Three servo motors in a robot arm drive their reducers through the same pinion. Distances run from the motor shaft's shoulder.

- Shaft: 16 mm, 13.5 mm long beyond the shoulder, with a 5 mm key and an M6 end screw with an 18 mm washer.
- Mating teeth, all module 1.25 and 20°: an external gear of 96 teeth, 76.25 mm away, from 1.5 to 13.5 mm; an internal ring of 62 teeth, 22.5 mm off centre, from 2 to 14 mm; and a coaxial socket of 26 internal teeth, from 1 to 21 mm.
- It must enter through a 40 mm hole.
- Worst torque is 10.5 N m, in the ring; top speed 3,750 rpm; greased.
- 4,500 a year.

All three places ask for the same tooth count: 2 × 76.25 / 1.25 − 96 = 26, and 62 − 2 × 22.5 / 1.25 = 26. One part serves them all, 35 mm over the tips.

The pinion is 14 mm wide, half a millimetre longer than the shaft end. The washer therefore clamps the gear against the shoulder and does not bottom on the shaft.

In the ring the tooth force is 10.5 / 0.01625 = 646 N. Over 12 mm of contact, with a form factor of 0.35, that makes 646 / (12 × 1.25 × 0.35) = 123 MPa at the root. Case-hardened 16MnCr5 carries this and resists wear. A tooth stands over the keyway, where 4.4 mm remain to the root circle. The blank is turned, broached and hobbed; after hardening the bore is ground to fit the shaft.

The part in FreeCAD (millimetres):

```python
"""Input pinion."""

import math
import FreeCAD as App
import Part
from FreeCAD import Vector


def polar(radius, angle):
    return Vector(radius * math.cos(math.radians(angle)), radius * math.sin(math.radians(angle)), 0)


LEAD = 0.5  # lead-in chamfer, and the break on machined edges that a hand meets
SHAFT = 16
KEYS = {8: (2, 1.2, 1), 11: (4, 2.5, 1.8), 16: (5, 3, 2.3)}  # DIN 6885: width, depth in the shaft, depth in the hub
MODULE, BACKLASH = 1.25, 0.06
PINION_TEETH = 26
PINION_WIDTH = 14


def turned(profile):
    """Revolves a (radius, z) profile about the Z axis."""
    points = [Vector(r, 0, z) for r, z in profile]
    section = Part.Face(Part.makePolygon(points + points[:1]))
    return section.revolve(Vector(0, 0, 0), Vector(0, 0, 1), 360)


def keyway(bore, z0, z1):
    width, _, depth = KEYS[bore]
    return Part.makeBox(bore / 2 + depth, width, z1 - z0, Vector(0, -width / 2, z0))


def toothed(module, teeth, thin=BACKLASH, addendum=1, dedendum=1.25):
    """Involute outline, 20 degrees, with a tooth on +X."""
    pitch = module * teeth / 2
    base, tip, root = pitch * math.cos(math.radians(20)), pitch + addendum * module, pitch - dedendum * module

    def half(r):
        roll = [math.tan(a) - a for a in (math.acos(base / pitch), math.acos(min(base / r, 1)))]
        return math.degrees((math.pi * module / 2 - thin) / (2 * pitch) + roll[0] - roll[1])

    radii = [max(root, base), pitch, tip]
    edges = []
    for k in range(teeth):
        middle, following = 360 * k / teeth, 360 * (k + 1) / teeth
        rising = [polar(r, middle - half(r)) for r in radii]
        falling = [polar(r, middle + half(r)) for r in reversed(radii)]
        if root < base:
            edges.append(Part.LineSegment(polar(root, middle - half(root)), rising[0]))
        edges.append(Part.Arc(*rising))
        edges.append(Part.Arc(rising[-1], polar(tip, middle), falling[0]))
        edges.append(Part.Arc(*falling))
        if root < base:
            edges.append(Part.LineSegment(falling[-1], polar(root, middle + half(root))))
        edges.append(Part.Arc(polar(root, middle + half(root)), polar(root, (middle + following) / 2), polar(root, following - half(root))))
    return Part.Face(Part.Wire([e.toShape() for e in edges]))


def gear_blank(teeth, width, bore):
    outer, inner = MODULE * (teeth + 2) / 2, bore / 2
    blank = turned([
        (outer - LEAD, 0), (outer, LEAD), (outer, width - LEAD), (outer - LEAD, width),
        (inner + LEAD, width), (inner, width - LEAD), (inner, LEAD), (inner + LEAD, 0),
    ])
    # The seam of the turned faces lies in a tooth gap and within the keyway
    return blank.rotated(Vector(0, 0, 0), Vector(0, 0, 1), 180 / teeth)


def spur_gear(teeth, width, bore):
    teeth_prism = toothed(MODULE, teeth, addendum=1.1).extrude(Vector(0, 0, width))
    return gear_blank(teeth, width, bore).common(teeth_prism)


part = spur_gear(PINION_TEETH, PINION_WIDTH, SHAFT)
part = part.cut(keyway(SHAFT, 0, PINION_WIDTH))

result = part
Part.show(result)
```
